We need the outer foot for a left prosthetic leg, 3,000 a year. It covers two carbon spring blades and fills a size 36 women's shoe, 240 x 85 mm inside. Datum is the upper edge of the toe blade's tip, in a 60 mm heel. The toe blade is 3.5 mm thick there, level, 30 mm wide at its tip and about 38 mm wide 26 mm further back. The heel blade's tip lies 165 mm behind and 56 mm above; it is 4.5 mm thick, 28 mm wide at its tip and about 32 mm wide 26 mm further forward, and rises 5° to the back. The ankle, up to 41 mm wide and 68 long, stands through the top, its axle 117 mm behind and 94 mm above. The tips lie 18 mm (toe) and 3 mm (heel) to its inner side. Either tip may press down with 1200 N, and the blades must flex freely between. It comes off for access to the bolts. Expect rain.

The shell has to stretch over the blades and come off again, so it is one piece of firm silicone, pressed round a last and stripped off it. The skin is 2 mm thick and the inside is left open, so that the blades can flex. Only the tips are bedded, each in a pocket 26 mm long, with solid silicone below the blade's last 22 mm. At the toe, 1200 N on about 22 x 32 mm is 1.7 MPa, and at the narrower heel, on about 22 x 28 mm, it is 1.9 MPa, which firm silicone bears. Each pocket closes over just the last 4 mm of its blade; from there its roof opens at 30°, which leads the blade in and lets it bend. The toe blade slides into its pocket, and the heel is then levered over the other tip with a shoehorn. No glue is needed, and the bolts stay within reach. The toes are solid and shaped, since they show in an open shoe. A 4 mm hole through the sole drains water.

CAD program (CadQuery, mm):

```python
"""Foot shell.

The origin lies on the ground, 110 mm below the ankle's axle and 7 mm ahead of it; toes toward -y, outer side +x.
The brief's datum, the upper edge of the toe blade's tip, is at y = -110.4, z = 15.7.
"""

import math
import cadquery as cq

ANKLE_Y, ANKLE_Z = 7, 110
ANKLE_RANGE = (-4, 24)  # heels from 70 mm down to none
BASE_PITCH = sum(ANKLE_RANGE) / 2
LYING = cq.Location(cq.Plane((0, 0, 0), (0, -1, 0), (0, 0, 1)))
FOOT_ROWS = [(-75, -27, 31, 60, 142, (3.6, 4), 86), (-28, -30, 31, 53, 165, (3.6, 4), 76),
             (0, -32, 30, 40, 160, (3.4, 4), 60), (22, -35, 29, 28, 138, (3, 4), 46),
             (42, -39, 29, 17, 104, (2.5, 4), 32), (62, -44, 30, 9, 71, (2.3, 4.5), 22),
             (82, -48, 28, 6, 47, (2.3, 5), 17), (100, -48, 20, 6, 33, (2.6, 5), 15),
             (122, -44, 4, 6, 24, (2.6, 5), 14)]
FOOT_WALL = 2
FOOT_RIM_Z, FOOT_RIM_SLOPE = 122, 8
TOES = [(-32, -145, 23, 19, 1), (-13, -143, 15, 16, 0), (0, -134, 14, 15, -2), (11, -121, 13, 14, -4), (19, -106, 13, 13, -3)]
TOE_LENGTH, INSOLE_Z = 54, 6
BASE_BOTTOM = -21
FOOT_TAIL, FOOT_RUNS, FOOT_TS, FOOT_BENDS = 27, (46, 46, 19), (7, 5.5, 3.5), ((40, -45), (38, 55))
HEEL_RUNS = (28, 70)
HEEL_TS = (7, 4.5)
HEEL_BENDS = ((34, -50),)
BLADE_MID = -7
FOOT_PLAN = [(-148, -21), (-99, -22), (-48, -34), (0, -33), (0, -3), (-48, 11), (-99, 19), (-148, 21)]  # from the tip
HEEL_PLAN = [(-130, -18), (-80, -19), (0, -18), (0, 10), (-80, 20), (-130, 23)]
TOE_BED, HEEL_BED, BED_GRIP, BED_MOUTH = 26, 26, 4, 30
BLADE_ROOM = [(-88, 0), (33, 0), (33, 67), (49, 69), (49, 74), (80, 72), (80, 150), (-104, 150), (-104, 14), (-88, 13)]
FOOT_DRAIN, FOOT_DRAIN_D = (-10, -70), 4


def outline(x, y0, y1, z0, z1, n, mid):
    """The section at x: y0 to y1 wide at height mid, z0 to z1 high; n 2 is an ellipse, 6 nearly square."""
    y, half, edges, spans = (y0 + y1) / 2, (y1 - y0) / 2, [], 14
    for high, power in zip((z1 - mid, z0 - mid), n):
        turns = [k * math.pi / 400 for k in range(401)]
        rise = [math.sin(t) ** (2 / power) if 0 < k < 400 else 0 for k, t in enumerate(turns)]
        across = [math.copysign(abs(math.cos(t)) ** (2 / power), math.cos(t)) for t in turns]
        fine = [cq.Vector(x, y + half * a, mid + high * r) for a, r in zip(across, rise)]
        run = [0]
        for a, b in zip(fine, fine[1:]):
            run.append(run[-1] + (b - a).Length)
        between, i = [], 0
        for k in range(1, spans):
            s = run[-1] * k / spans
            while run[i + 1] <= s:
                i += 1
            between.append(fine[i] + (fine[i + 1] - fine[i]) * ((s - run[i]) / (run[i + 1] - run[i])))
        ways = [cq.Vector(0, 0, math.copysign(run[-1] / spans, way * high)) for way in (1, -1)]
        edges.append(cq.Edge.makeSpline([fine[0], *between, fine[-1]], tangents=ways,
                                        parameters=list(range(spans + 1)), scale=False))
    return cq.Wire.assembleEdges(edges)


def closing(row, depth, how):
    """Rows that close an end over depth: a "dome", or a "barrel" with rounded rims."""
    x, y0, y1, z0, z1, n, mid = row
    y, rows = (y0 + y1) / 2, []
    for f in (0.12, 0.2, 0.3, 0.4, 0.5, 0.6, 0.7, 0.8, 0.87, 0.93, 0.97, 0.99, 1):
        wide, tip = (f, 2.2) if how == "dome" else ((1 - (1 - f * f) ** 3) ** (1 / 6), 3.4)
        rows.append((x + depth * (1 - math.sqrt(1 - f * f)), y + (y0 - y) * wide, y + (y1 - y) * wide,
                     mid + (z0 - mid) * f, mid + (z1 - mid) * f, tuple(tip + (p - tip) * f ** 3 for p in n), mid))
    return rows


def even(rows, count):
    """Rows at even steps, on curves through the given ones that never overshoot them."""
    flat = [(*r[:5], *r[5], r[6]) for r in rows]
    steps = [math.hypot(b[0] - a[0], max(abs(v - u) for u, v in zip(a[1:5], b[1:5]))) for a, b in zip(flat, flat[1:])]
    rates = [[(v - u) / h for u, v in zip(a, b)] for a, b, h in zip(flat, flat[1:], steps)]
    inner = [[2 * p * q / (p + q) if p * q > 0 else 0 for p, q in zip(a, b)] for a, b in zip(rates, rates[1:])]
    slopes, out = [rates[0], *inner, rates[-1]], []
    for i in range(count):
        s, k = i * sum(steps) / (count - 1), 0
        while k < len(steps) - 1 and s > steps[k]:
            s, k = s - steps[k], k + 1
        t, h = s / steps[k], steps[k]
        r = [(1 + 2 * t) * (1 - t) ** 2 * a + t * (1 - t) ** 2 * h * p + t * t * (3 - 2 * t) * b + t * t * (t - 1) * h * q
             for a, b, p, q in zip(flat[k], flat[k + 1], slopes[k], slopes[k + 1])]
        out.append((*r[:5], (r[5], r[6]), r[7]))
    return out


def inset(rows, wall):
    rows = [(*r[:5], r[5] if isinstance(r[5], tuple) else (r[5], r[5]), r[6]) for r in rows]
    near = [(rows[max(k - 1, 0)], rows[min(k + 1, len(rows) - 1)]) for k in range(len(rows))]
    return [(r[0], *(r[i] + wall * math.hypot(1, (b[i] - a[i]) / (b[0] - a[0])) * (1 if i % 2 else -1) for i in range(1, 5)), *r[5:])
            for r, (a, b) in zip(rows, near)]


def body(rows, at, wall=0, start=None, end=None, count=28):
    """A smooth solid through rows, or with wall the room inside it. start, end: (depth, how) closes that end."""
    rows = inset(rows, wall)
    for way, how in ((1, start), (-1, end)):
        first, *rest = rows[::way]
        first = (first[0] + way * (wall if how else -wall / 2), *first[1:])
        rows = ((closing(first, way * (how[0] - wall), how[1]) if how else [first]) + rest)[::way]
    return cq.Solid.makeLoft([outline(*r).moved(at) for r in even(rows, count)])


def foot_skin(wall=0):
    return body(FOOT_ROWS, LYING, wall, start=(28, "dome"), end=(10, "dome"), count=36)


def toe(x, y, wide, high, splay):
    """One toe: a root inside the forefoot, a knuckle, a waist and a round pad."""
    rows = [(-TOE_LENGTH * back, -wide * w, wide * w, lift, high * h, (2.2, 2.6), high * 0.45)
            for back, w, lift, h in ((1, 0.3, 4, 0.9), (0.6, 0.54, 1.5, 1.2), (0.38, 0.52, 1, 1.08), (0, 0.54, 0, 0.95))]
    place = cq.Location((x, y, INSOLE_Z), (0, 0, 1), splay)
    return body(rows, LYING, end=(wide * 0.55, "dome"), count=20).moved(place)


def nail(x, y, wide, high, splay):
    rows = [(-wide * back, -wide * 0.3, wide * 0.3, high * 0.5, high * 0.99, 2.6, high * 0.78) for back in (0.8, 0.12)]
    place = cq.Location((x, y, INSOLE_Z), (0, 0, 1), splay)
    return body(rows, LYING, start=(wide * 0.2, "dome"), end=(wide * 0.35, "dome"), count=14).moved(place)


def blade_stations(runs, bends):
    """Where each straight of a blade starts, on its top face; the blade runs along x."""
    places = [cq.Location()]
    for run, (radius, angle) in zip(runs, bends):
        centre = math.copysign(radius, angle)
        places.append(places[-1] * cq.Location((run, 0, centre), (0, 1, 0), -angle) * cq.Location((0, 0, -centre)))
    return places


def plan(corners):
    return cq.Sketch().polygon([*corners, corners[0]]).vertices().fillet(10)


FOOT_RIM = cq.Plane(cq.Location((0, 0, FOOT_RIM_Z), (1, 0, 0), FOOT_RIM_SLOPE))


def foot_form():
    form = cq.Workplane(obj=foot_skin())
    for sizes in TOES:
        form = form.union(cq.Workplane(obj=toe(*sizes))).union(cq.Workplane(obj=nail(*sizes)))
    return form.cut(cq.Workplane(FOOT_RIM).box(400, 400, 100, centered=(True, True, False)))


def blade_bed(tip, bed, corners, thickness):
    """The pocket that grips a blade's tip."""
    mouth = (bed - BED_GRIP) * math.tan(math.radians(BED_MOUTH))
    pocket = (
        cq.Workplane("XZ")
        .polyline([(-bed, -thickness), (1, -thickness), (1, 0), (-BED_GRIP, 0), (-bed, mouth)])
        .close()
        .extrude(70, both=True)
        .intersect(cq.Workplane("XY").placeSketch(plan(corners)).extrude(40, both=True))
    )
    return cq.Workplane(obj=pocket.val().moved(tip))


def foot_room():
    """The shell's inside, down to the blades' beds."""
    return (
        cq.Workplane("YZ")
        .polyline(BLADE_ROOM)
        .close()
        .extrude(60, both=True)
        .intersect(cq.Workplane(obj=foot_skin(FOOT_WALL)))
        .union(blade_bed(TOE_TIP, TOE_BED, FOOT_PLAN, FOOT_TS[-1]))
        .union(blade_bed(HEEL_TIP, HEEL_BED, HEEL_PLAN, HEEL_TS[-1]))
    )


BASE = cq.Location((0, ANKLE_Y, ANKLE_Z), (1, 0, 0), BASE_PITCH)
FOOT_BLADE = BASE * cq.Location((0, FOOT_TAIL, BASE_BOTTOM), (0, 0, 1), -90)
HEEL_BLADE = (FOOT_BLADE * blade_stations(FOOT_RUNS, FOOT_BENDS)[1]
              * cq.Location((FOOT_RUNS[1], BLADE_MID, -FOOT_TS[1]), (0, 0, 1), 180))
TOE_TIP = FOOT_BLADE * blade_stations(FOOT_RUNS, FOOT_BENDS)[-1] * cq.Location((FOOT_RUNS[-1], 0, 0))
HEEL_TIP = HEEL_BLADE * blade_stations(HEEL_RUNS, HEEL_BENDS)[-1] * cq.Location((HEEL_RUNS[-1], 0, 0))

drain = cq.Workplane("XY", origin=(*FOOT_DRAIN, 0)).circle(FOOT_DRAIN_D / 2).extrude(16)

result = foot_form().cut(foot_room()).cut(drain)
```
